- Winds the 0.8 mm cord that closes one digit of a robot hand; 1,800 a year.
- Winding radius 9 mm at the cord's centre, up to 275° of turn. The cord leaves 3.3 mm above the servo's face.
- Drive: a bought two-arm aluminium horn on the servo. Heights are from the servo's face. Hub 7 mm across, from 0.5 to 4.1 mm; arms 4.4 mm wide up to the same height, with M2 threads 10 mm apart. The horn's centre screw has a 4 mm head on top of the hub.
- Torque: 0.59 N m at stall, so 66 N in the cord.
- Room: walls at 10.2 mm radius and a ceiling at 6.6 mm.
- A slack cord must not slip off past the rim.
- The cord is changed from the rim side, with the spool in place wherever its surroundings leave the rim open. Five spools wind one way and one the other.
- The servo below runs warm.

At 66 N beside a warm servo, PLA could creep, so the spool is solid PETG, printed flat with the horn's pocket up.

The pocket fits the horn with 0.1 mm all round, so its flanks carry the torque. Two countersunk M2 screws only hold the spool down. A 4.3 mm hole clears the centre screw's head.

The groove's floor is at 8.6 mm, which puts the cord's centre at 9 mm. The rim is 9.7 mm, 0.5 mm from the walls, and a 0.8 mm cord cannot pass that gap. One flank of the groove is flatter than the other. The long one, 1.1 mm out over 1 mm of height, is the one that prints as an overhang.

The cord is threaded in at the rim through a 1.2 mm tunnel, until its knot seats in a 2.6 mm pocket. The tunnel passes 6.4 mm off centre, clear of the horn. There is one on each side, so a single design winds either way.

CAD program (build123d, mm):

```python
"""Spool."""

from functools import cache
from build123d import *

SCREW_CLEAR = 2.3
HEAD_CLEAR = 4.3
SUNK_HEAD = 4.5  # ISO 10642 M2
LEAD_IN = 0.3
CORD = 0.8  # braided aramid, about 900 N
FAR = 70  # reach of a cut that runs right through
HORN_HUB = 7
HORN_ARM = 4.4
HORN_HOLES = 10
HORN_FOOT = 0.5
HORN_TOP = 4.1
HORN_PLAY = 0.1
SPOOL_R, SPOOL_RIM, SPOOL_FOOT, SPOOL_GROOVE, SPOOL_TOP = 9, 9.7, 0.5, 3.3, 5.9
CORD_HOLE, KNOT_D, SPOOL_KNOT = 1.2, 2.6, (-2, 6.4)
ADD = Mode.ADD
CUT = Mode.SUBTRACT
HERE = Location()
ALONG = Location(Plane.YZ)  # an outline in y and z, with its depth along x


def outline(points, plane=Plane.XY):
    with BuildSketch(plane) as sketch:
        Polygon(*[p[:2] for p in points], align=None)
        for x, y, radius in (p for p in points if len(p) == 3):
            fillet(sketch.vertices().sort_by_distance((x, y, 0))[0], radius)
    return sketch.sketch


def rod(centre, d, z0, z1, mode=ADD, at=HERE):
    with Locations(at * Pos(*centre, (z0 + z1) / 2)):
        Cylinder(d / 2, z1 - z0, mode=mode)


def bore(centre, d, z0=-FAR, z1=FAR, at=HERE):
    rod(centre, d, z0, z1, CUT, at)


def countersink(at, depth, head=4):
    with Locations(at):
        CounterSinkHole(SCREW_CLEAR / 2, head / 2, depth, counter_sink_angle=90)


def lead_in(at, d):
    """Chamfers the mouth of a hole that runs along z."""
    add(at * turned([(0, 0), (d / 2 + LEAD_IN, 0), (d / 2 - LEAD_IN, 2 * LEAD_IN), (0, 2 * LEAD_IN)]), mode=CUT)


def turned(points):
    with BuildPart() as part:
        revolve(outline(points, Plane.XZ), Axis.Z)
    return part.part


SPOOL_SCREW_AT = [Pos(side * HORN_HOLES / 2, 0, SPOOL_TOP) for side in (-1, 1)]


def horn_outline(grow, arms_from, mode=ADD, at=HERE):
    """The hub and two arms of a servo horn; grown and cut, the pocket by which it drives the spool."""
    rod((0, 0), HORN_HUB + 2 * grow, HORN_FOOT, HORN_TOP, mode, at)
    with BuildSketch(Plane(at).offset(arms_from)) as arms:
        SlotCenterToCenter(HORN_HOLES, HORN_ARM + 2 * grow)
    extrude(arms.sketch, amount=HORN_TOP - arms_from, mode=mode)


def horn_pocket(at=HERE):
    horn_outline(HORN_PLAY, HORN_FOOT, CUT, at)
    lead_in(Pos(0, 0, SPOOL_FOOT), HORN_HUB + 2 * HORN_PLAY)


@cache
def make_spool():
    floor, (knot_x, knot_y) = SPOOL_R - CORD / 2, SPOOL_KNOT
    with BuildPart() as part:
        revolve(outline([(HEAD_CLEAR / 2, SPOOL_FOOT), (SPOOL_RIM - 0.4, SPOOL_FOOT), (SPOOL_RIM, SPOOL_FOOT + 0.4), (SPOOL_RIM, SPOOL_GROOVE - 1.4), (floor, SPOOL_GROOVE - 0.4), (floor, SPOOL_GROOVE + 0.4),
                         (SPOOL_RIM, SPOOL_GROOVE + 1), (SPOOL_RIM, SPOOL_TOP - 1), (SPOOL_RIM - 1.2, SPOOL_TOP), (HEAD_CLEAR / 2, SPOOL_TOP)], Plane.XZ), Axis.Z)
        horn_pocket()
        for at in SPOOL_SCREW_AT:
            countersink(at, SPOOL_TOP, SUNK_HEAD)
        # The cord is threaded in from the rim until its knot seats, with the spool in place; one hole for each hand of winding
        for side in (-1, 1):
            bore((side * knot_y, SPOOL_GROOVE), CORD_HOLE, at=ALONG)
            bore((side * knot_y, SPOOL_GROOVE), KNOT_D, -FAR, knot_x, ALONG)
    return part.part


result = make_spool()
```
